An air preparation unit hangs beside the top of a valve actuator, clear of the turning indicator in the middle. Design what carries it.

Measured from the shaft's axis and the actuator's flat top:
- Actuator: two M5 threads 40 mm out from the axis and 30 mm apart. The top is 41 mm wide.
- Indicator: 40 mm across, on the axis.
- Air unit: flat back 71 mm out from the axis. One M6 screw, 121 mm up and 6.5 mm off centre.
- Other makes have that screw anywhere from 40 to 120 mm up, on either side of centre.
- Load: a 100 N hand push toward or away from the shaft, 150 mm up.
- Plant rooms, damp at times. 4,000 a year.

One bent strip does the job: a 40 mm foot on the actuator and a 137 mm upright. It is laser cut from 3 mm S355, bent once on a 3 mm radius and powder coated black.

The hand push sets the thickness. It puts 100 N x 150 mm = 15,000 Nmm into the foot. Across the two 5.5 mm holes, 39 mm of the 50 mm width is left, with a section modulus of 60 mm³. That gives 250 MPa against a yield of 355.

Two slots, 6.6 mm wide and 6.5 mm either side of centre, let the M6 screw sit anywhere over 99 mm of height. They start about 18 mm above the bend, so bending doesn't pull them out of shape. The foot's inner edge stays 28 mm from the shaft, 8 mm clear of the indicator.

The part in CadQuery (millimetres):

```python
"""Bracket, from its inside corner: 68 mm out from the shaft's axis, and the strip's thickness above the actuator's top. x points away from the shaft, z up."""

import cadquery as cq

CLEAR = {3: 3.4, 5: 5.5, 6: 6.6}
TOP_HOLES = (80, 30)  # VDI/VDE 3845
BRACKET_X, BRACKET_W, BRACKET_H, BRACKET_FOOT, BRACKET_T, BEND_R = 68, 50, 137, 40, 3.04, 3
SLOT_Y = 6.5
SLOT_W = 6.6
SLOT_LOW = 24
SLOT_HIGH = 123

t = BRACKET_T
bracket = (
    cq.Workplane("XZ")
    .moveTo(-BRACKET_FOOT, 0)
    .lineTo(-BEND_R, 0)
    .tangentArcPoint((0, BEND_R), relative=False)
    .lineTo(0, BRACKET_H - t)
    .lineTo(t, BRACKET_H - t)
    .lineTo(t, BEND_R)
    .tangentArcPoint((-BEND_R, -t), relative=False)
    .lineTo(-BRACKET_FOOT, -t)
    .close()
    .extrude(BRACKET_W / 2, both=True)
)
bracket = (
    bracket.copyWorkplane(cq.Workplane("XY", origin=(TOP_HOLES[0] / 2 - BRACKET_X, 0, 0)))
    .pushPoints([(0, -TOP_HOLES[1] / 2), (0, TOP_HOLES[1] / 2)])
    .hole(CLEAR[5])
)
bracket = (
    bracket.copyWorkplane(cq.Workplane("YZ", origin=(0, 0, (SLOT_LOW + SLOT_HIGH) / 2)))
    .pushPoints([(-SLOT_Y, 0), (SLOT_Y, 0)])
    .slot2D(SLOT_HIGH - SLOT_LOW + SLOT_W, SLOT_W, 90)
    .cutBlind(t)
)

result = bracket
```
